A robot arm's shoulder has a service opening on each side, one over a reducer and one over moving cables. The shoulder is the same front and back, and both openings have the same seat.

Measured from the shoulder axis (x forward, z up) and from the arm's middle plane (y):

- Seat at y = 84. Its edge is about R55 over the axis, narrows to half-width 37 at z = -60, and ends in a round foot at z = -100.
- Sponge gasket, 1 thick when fitted. Metal lands of the same height stand round the threads, through the gasket, and carry the cover.
- Five M4 threads: (0, 51), (±50, 10), (±32.5, -54).
- Cable clamps inside reach y = 92 at the axis and y = 86 at z = -81. The moving cables between them bow out to y = 92 at (±35, -29).
- The arm may reach y = 100 at most.
- The cover must continue the shoulder's painted shape, take knocks and hose water, and come off with a hex key.

Needed: 800 a year.

One pattern can serve both sides, because the shoulder is symmetrical front to back: the cover is simply turned round. I sand cast it in A356, which takes knocks and the same paint as the shoulder, and machine only the rim, the screw holes and the recesses for their heads.

The outside follows the shoulder's own surface out to y = 98. With a 3.5 wall the hollow reaches y = 94.5, which leaves 2.5 over the upper cable clamp. Lower down it is shallower, and leaves about 1.5 over the lower clamp and 1.3 over the moving cables. The lowest 8.5 mm stays solid as a chin, giving the narrow foot a full face on the gasket.

Five solid bosses run down to the rim, so each M4 screw clamps metal on metal through its land and can't bow the wall. The heads sit 5 above the rim. The upper three screws are only about 4.5 mm from the edge, so a closed 9 mm counterbore would break through it. Each recess is therefore a 9 mm notch, open to the outside.

The model, in CadQuery:

```python
"""Shoulder cover, drawn in its place on the robot: z is measured from the floor, and the shoulder axis (J2) lies at z = 337."""

import math
import cadquery as cq

CLEARANCE = 4.5  # M4
GASKET_FITTED = 1

J2_HEIGHT = 337
BASE_HEIGHT = 157
SHOULDER_FOOT = BASE_HEIGHT + 0.5
SHOULDER_ROWS = [  # z; half depth, half width; radii of the front, the side and the corner between them
    (SHOULDER_FOOT, 80, 80, 80.3, 82.5, 76), (172, 80, 80, 80.3, 82.5, 76), (187, 79.5, 80.5, 81.5, 84, 71), (202, 78, 81.5, 85, 96, 55), (217, 75, 84, 93, 126, 39),
    (232, 70, 87, 106, 195, 26), (247, 62.5, 90.5, 128, 310, 17), (262, 55, 93, 172, 440, 13), (277, 51, 95, 255, 580, 11), (292, 51, 96.5, 400, 800, 10),
    (307, 54, 97.5, 600, 1200, 10), (322, 58, 98, 760, 2000, 10), (J2_HEIGHT, 60, 98, 800, 2500, 10)]
COVER_SEAT = 84
COVER_WALL = 3.5
SHOULDER_SEAT = [(0, 327, 90), (26, 252, 11), (80, J2_HEIGHT, 10), (80, 420, 10), (-80, 420, 10), (-80, J2_HEIGHT, 10), (-26, 252, 11)]
SHOULDER_COVER_HOLES = [(0, J2_HEIGHT + 51), (50, J2_HEIGHT + 10), (-50, J2_HEIGHT + 10), (32.5, 283), (-32.5, 283)]
COVER_GRIP, COVER_RECESS, COVER_BOSS, COVER_CHIN = 5, 9, 7.5, 246  # the last: where the shoulder cover's hollow begins
COVER_RIM = COVER_SEAT + GASKET_FITTED


def tangent_arcs(circles, grow=0):
    """The arcs of the outline that runs anticlockwise round the circles, three points each; straight tangents join them."""
    ways = [math.atan2(b[1] - a[1], b[0] - a[0]) - math.acos((a[2] - b[2]) / math.dist(a[:2], b[:2])) for a, b in zip(circles, circles[1:] + circles[:1])]
    arcs = []
    for k, (x, y, r) in enumerate(circles):
        turn = (ways[k] - ways[k - 1]) % math.tau
        arcs.append([(x + (r + grow) * math.cos(ways[k - 1] + f * turn), y + (r + grow) * math.sin(ways[k - 1] + f * turn)) for f in (0, 0.5, 1)])
    return arcs


def slab(circles, y0, y1, grow=0, taper=0):
    """An outline in (x, z), drawn from y0 up to y1; it narrows by taper a side on the way."""
    arcs = tangent_arcs([(z, x, r) for x, z, r in circles[::-1]], grow)
    sketch = cq.Workplane("ZX", origin=(0, y0, 0)).moveTo(*arcs[-1][2])
    for start, middle, end in arcs:
        sketch = sketch.lineTo(*start).threePointArc(middle, end)
    return sketch.close().extrude(y1 - y0, taper=math.degrees(math.atan(taper / (y1 - y0))))


def shoulder_section(z, a, b, front, side, corner):
    """Eight tangent arcs."""
    front_centre, side_centre = cq.Vector(a - front, 0, 0), cq.Vector(0, b - side, 0)
    apart = side_centre - front_centre
    along, u = ((front - corner) ** 2 - (side - corner) ** 2 + apart.Length ** 2) / (2 * apart.Length), apart.normalized()
    centre = front_centre + u * along + cq.Vector(-u.y, u.x, 0) * math.sqrt((front - corner) ** 2 - along ** 2)
    first, last = (centre - front_centre).normalized(), (centre - side_centre).normalized()
    p, m, q = (centre + way * corner for way in (first, (first + last).normalized(), last))
    half = [[(p.x, -p.y), (a, 0), (p.x, p.y)], [(v.x, v.y) for v in (p, m, q)], [(q.x, q.y), (0, b), (-q.x, q.y)], [(-v.x, v.y) for v in (q, m, p)]]
    return cq.Wire.assembleEdges(
        [cq.Edge.makeThreePointArc(*(cq.Vector(way * x, way * y, z) for x, y in arc)) for way in (1, -1) for arc in half])


def shoulder_form(wall=0):
    """Lofted up to the J2 axis, and revolved over it."""
    sections = [shoulder_section(z, *(size - wall for size in sizes)) for z, *sizes in SHOULDER_ROWS]
    front_half = cq.Solid.makeBox(200, 400, 100, cq.Vector(0, -200, J2_HEIGHT - 50))
    face = cq.Face.makeFromWires(sections[-1]).intersect(front_half).Faces()[0]
    dome = cq.Solid.revolve(face, 180, cq.Vector(0, 0, J2_HEIGHT), cq.Vector(0, -1, J2_HEIGHT))
    return cq.Workplane(obj=cq.Solid.makeLoft(sections)).union(cq.Workplane(obj=dome))


def shoulder_cover_skin():
    return shoulder_form().intersect(slab(SHOULDER_SEAT, COVER_RIM, 110, -0.5, 0.8))


def shoulder_cover_room():
    hollow = cq.Workplane("XY", origin=(0, 75, COVER_CHIN)).box(400, 100, 200, centered=(True, False, False))
    bosses = (
        cq.Workplane("XZ", origin=(0, 100, 0))
        .pushPoints(SHOULDER_COVER_HOLES)
        .circle(COVER_BOSS)
        .extrude(24, taper=math.degrees(math.atan(0.9 / 24)))
    )
    return shoulder_form(COVER_WALL).intersect(hollow).cut(bosses)


def notch(x, z, reach=12, over=30):
    """Recess for a screw head, open toward the piece's edge."""
    way = (x, 0, max(z - J2_HEIGHT, 0))
    return (
        cq.Workplane(cq.Plane((x, COVER_RIM + COVER_GRIP, z), way, (0, 1, 0)))
        .center(reach / 2, 0)
        .slot2D(reach + COVER_RECESS, COVER_RECESS)
        .extrude(over)
    )


def make_shoulder_cover():
    cover = shoulder_cover_skin().cut(shoulder_cover_room())
    for x, z in SHOULDER_COVER_HOLES:
        cover = cover.cut(notch(x, z))
    holes = (
        cq.Workplane("XZ", origin=(0, COVER_RIM + COVER_GRIP, 0))
        .pushPoints(SHOULDER_COVER_HOLES)
        .circle(CLEARANCE / 2)
        .extrude(COVER_GRIP)
    )
    return cover.cut(holes)


result = make_shoulder_cover()
```
